One side of a welding robot's wrist hangs on this stub, and a drive shaft for the torch runs through it. Zero is the wrist body's outer face, outward positive, all on the swing axis. The body offers a 40 mm bore and four M4 threads at ±15 by ±20 mm. A 60 × 78 × 10 ball bearing, sitting in the forearm, must be carried from 3 to 13. The 8 mm drive shaft runs in two 22 × 7 ball bearings, at 4 to 11 and 14 to 21. A bevel wheel inside the body reaches out to 2, within a 32 mm circle. From 20 outward a belt pulley turns; its hollow is 56 mm across. The forearm's peak torque puts up to 1.3 kN sideways on the stub. Grease inside, 1,000 a year.

Three bearings share one axis here, so I turn the stub from 42CrMo4 bar, which keeps journal and bores concentric and gives stiff seats in little room.

A short 40 mm pilot centres it in the body. The 60 mm journal has a 64 mm flange at its outer end, which stops the large bearing at 13. Inside, a 3 mm web with a 19 mm hole parts the small bearings: it shoulders both outer rings and holds them at their spacing. The inner end is opened to 35 mm, 3 mm deep past the face, and so clears the bevel wheel.

Only a 30 mm nose reaches out to 21, inside the pulley's hollow. The four M4 heads lie on the flange's face and end at 19, 1 mm short of the pulley. At about 4 kN each, the screws hold 4 × 4 × 0.15 = 2.4 kN by friction, against 1.3 kN. The steel is blackened.

The part in build123d (millimetres):

```python
"""Trunnion. Z runs outward along the swing axis from the wrist's middle; the brief's zero, the body's outer face, is at z = 59."""

import math
from build123d import *

PLAY = 0.04
SEAT_PRESS = 0.01
SHAFT_PRESS = 0.01
B608 = (8, 22, 7)
B6812 = (60, 78, 10)
FORK_Y = 60
TIP_FLOOR_Y = 72
WRIST_HALF = 59
CROSS_BEARINGS_Y = (63, 73)
PINION_SEAT = B608[1] - SEAT_PRESS
BEARING_SHOULDER = 19
BEVEL_ROOM_D = 40
TRUNNION_Y, TRUNNION_SCREWS = 74, [(x, z) for x in (-15, 15) for z in (-20, 20)]
SKETCH_PLANES = {"X": Plane.YZ, "Y": Plane.XZ, "Z": Plane.XY}
CUT = Mode.SUBTRACT


def plane(axis, at=0):
    """The sketch plane across "X", "Y" or "Z" (or parallel to a given plane) at that place."""
    return SKETCH_PLANES[axis].offset(-at if axis == "Y" else at) if isinstance(axis, str) else axis.offset(at)


def along(axis):
    return plane(axis, 1).origin - plane(axis).origin


def legs(corners):
    """For each corner: its point, the ways to its neighbours, its radius, and 1 if it is convex, else -1."""
    points = [Vector(c[0], c[1]) for c in corners]
    sense = sum(a.cross(b).Z for a, b in zip(points, points[1:] + points[:1]))
    for k, (point, corner) in enumerate(zip(points, corners)):
        back, on = (points[k - 1] - point).normalized(), (points[(k + 1) % len(points)] - point).normalized()
        yield point, back, on, corner[2] if len(corner) > 2 else 0, math.copysign(1, on.cross(back).Z * sense)


def outline(corners, inset=0):
    """The sketch of a polygon with rounded corners, set in all round by inset."""
    turns = []
    for point, back, on, r, convex in legs(corners):
        half, middle = math.radians(back.get_angle(on)) / 2, (back + on).normalized()
        point, r = point + middle * (convex * inset / math.sin(half)), r and max(r - convex * inset, 1)
        turns.append((point + back * (r / math.tan(half)), point + middle * (r / math.sin(half) - r), point + on * (r / math.tan(half))))
    edges = []
    for turn, following in zip(turns, turns[1:] + turns[:1]):
        if turn[0] != turn[2]:
            edges.append(Edge.make_three_point_arc(*turn))
        if turn[2] != following[0]:
            edges.append(Edge.make_line(turn[2], following[0]))
    face = Face(Wire(edges))
    return face if face.normal_at().Z > 0 else -face


def turned(axis, profile, at=(0, 0), mode=Mode.ADD):
    """Revolves a profile about the axis through the point at."""
    origin, way, across = plane(axis).from_local_coords(at), along(axis), plane(axis).x_dir
    section = Plane(origin, across, across.cross(way)) * outline([(d / 2, *rest) for d, *rest in profile])
    revolve(section, Axis(origin, way), mode=mode)


def broken(profile, size=0.4, square=()):
    """A turned profile with a lead-in chamfer on each outer corner, but for those at the places named square."""
    points = []
    for point, back, on, _, convex in legs([(d / 2, z) for d, z in profile]):
        points += [point + back * size, point + on * size] if convex > 0 and point.X and point.Y not in square and abs(back.dot(on)) < 0.01 else [point]
    return [(2 * p.X, p.Y) for p in points]


def bosses(axis, points, d, start, end, draft=0, mode=Mode.ADD):
    height = abs(end - start)
    feet = [Plane(plane(axis, start).from_local_coords(p), plane(axis).x_dir, along(axis) * (end - start)) for p in points]
    top = d / 2 - height * math.tan(math.radians(draft))
    add([Solid.make_cone(d / 2, top, height, foot) if draft else Solid.make_cylinder(d / 2, height, foot) for foot in feet], mode=mode)


def holes(axis, points, d, start, end, draft=0):
    bosses(axis, points, d, start, end, draft, CUT)


TRUNNION_END = CROSS_BEARINGS_Y[1] + B608[2]
TRUNNION = broken([(35, WRIST_HALF - 2), (BEVEL_ROOM_D - PLAY, WRIST_HALF - 2), (BEVEL_ROOM_D - PLAY, WRIST_HALF), (B6812[0] + SHAFT_PRESS, WRIST_HALF),
                   (B6812[0] + SHAFT_PRESS, TIP_FLOOR_Y), (64, TIP_FLOOR_Y), (64, TRUNNION_Y), (30, TRUNNION_Y), (30, TRUNNION_END), (PINION_SEAT, TRUNNION_END),
                   (PINION_SEAT, CROSS_BEARINGS_Y[1]), (BEARING_SHOULDER, CROSS_BEARINGS_Y[1]), (BEARING_SHOULDER, CROSS_BEARINGS_Y[0] + B608[2]),
                   (PINION_SEAT, CROSS_BEARINGS_Y[0] + B608[2]), (PINION_SEAT, FORK_Y + 2), (35, FORK_Y + 2)], 0.3)

with BuildPart() as trunnion:
    turned("Z", TRUNNION)
    holes("Z", TRUNNION_SCREWS, 4.5, WRIST_HALF, TRUNNION_Y)

result = trunnion.part
```
